- Air inlet and front trim of a benchtop instrument. A fan draws 32 m³/h through it, and no 12 mm finger may pass.
- It lies on a bowed plastic cover: a convex face of 456.5 mm radius about an upright axis.
- Datum: the cover's lower edge and middle, in mm.
- A lip of the cover, 172 wide and 10 proud, overhangs the grille. Its underside is at height 254.
- Window in the cover: 140 wide, heights 141.5 to 219.5.
- Screws for plastic, 2.9 x 13, come from behind at 60 either side of the middle, heights 28 and 234. The cover is 6 thick there.
- A flat nameplate, 76 x 17 x 1, is glued on at height 238 and must not stand proud.
- Wiped with 70% ethanol, room 15 to 35 °C. It carries only its own weight.
- 200 a year.

For 200 a year an injection mould of this size would not repay, so the grille is polyurethane, vacuum-cast in a soft tool and painted. It is 172 mm wide and 253.7 mm high, which leaves 0.3 mm under the cover's lip, and stands 10 mm proud like the lip.

Eight slots, 5.5 mm high at 10 mm pitch, are open over 140 mm. Together they give 62 cm², so 32 m³/h enters at about 1.4 m/s, and a 12 mm finger stays out. At the front the slots run on over the full width, 6 mm deep. The panel is left solid there, so that 4 mm remains behind them.

Below the slots the back is hollow, with 4 mm walls.

Four 2.3 mm holes take the screws. These reach 7 mm into the panel and the holes are 7.6 mm deep, so the front stays closed.

The nameplate's recess has a flat floor, because the plate is flat and the face is bowed.

CAD program (CadQuery, mm):

```python
"""Grille. It faces +x; the cover's lower edge is at z = 402 and its middle at y = 0."""

import math
import cadquery as cq

BOTH = (-1, 1)
HALF = 140
TOP = 660
WALL, COVER_BACK, COVER_SIDE, BOW = 4, 1, 74, 22
BOW_R = (HALF**2 + BOW**2) / (2 * BOW)
COVER_Z = 402
PANEL_HALF = 86
PANEL_T = 10
LOUVRE_ZS, LOUVRE_H, LOUVRE_DEEP, VENT_HALF = [617.5 - 10 * k for k in range(8)], 5.5, 6, 70
NAME_W = 76
NAME_H = 17
NAME_Z = 640
NAME_X = 103
GRILLE_SCREWS = [(s * 60, z) for s in BOTH for z in (430, 636)]
BOSS_BEHIND = 6


def bow_x(y, proud=0):
    """The covers' bowed face at y."""
    return COVER_SIDE + BOW - BOW_R + math.sqrt((BOW_R + proud) ** 2 - y**2)


def rod(point, d, length):
    return cq.Workplane("YZ", origin=point).circle(d / 2).extrude(length)


def bowed(proud, half, z0, z1, corner=0, back=COVER_BACK):
    """A prism with the covers' bowed face."""
    side = bow_x(half, proud)
    part = (
        cq.Workplane("XY", origin=(0, 0, z0))
        .moveTo(side, -half)
        .lineTo(back, -half)
        .lineTo(back, half)
        .lineTo(side, half)
        .threePointArc((bow_x(0, proud), 0), (side, -half))
        .close()
        .extrude(z1 - z0)
    )
    if corner:
        part = part.edges("|Z").edges(">X").fillet(corner)
    return part


def boss_faces(screws):
    return [(round(bow_x(y) - BOSS_BEHIND, 1), y, z) for y, z in screws]


def centre_panel(z0, z1, hollow_to, screws):
    """A bowed panel, hollow behind up to hollow_to, with a boss for each screw."""
    panel = bowed(PANEL_T, PANEL_HALF, z0, z1, 2).cut(
        bowed(PANEL_T - WALL, PANEL_HALF - WALL, z0 + WALL, hollow_to)
    )
    for point in boss_faces(screws):
        panel = panel.union(rod(point, 9, BOSS_BEHIND + PANEL_T - 2))
    panel = panel.cut(bowed(0, HALF, z0, z1))
    for point in boss_faces(screws):
        panel = panel.cut(rod(point, 2.3, BOSS_BEHIND + 7.6))
    return panel


grille = centre_panel(COVER_Z, TOP - WALL - 0.3, LOUVRE_ZS[-1] - 10, GRILLE_SCREWS)
for z in LOUVRE_ZS:
    low, high = z - LOUVRE_H / 2, z + LOUVRE_H / 2
    grille = grille.cut(
        bowed(2 * PANEL_T, HALF, low, high).cut(bowed(PANEL_T - LOUVRE_DEEP, HALF, low, high))
    )
    grille = grille.cut(
        cq.Workplane("YZ", origin=(COVER_SIDE, 0, z)).rect(2 * VENT_HALF, LOUVRE_H).extrude(110 - COVER_SIDE)
    )
grille = grille.cut(
    cq.Workplane("YZ", origin=(NAME_X, 0, NAME_Z)).rect(NAME_W + 0.6, NAME_H + 0.6).extrude(5)
)

result = grille
```
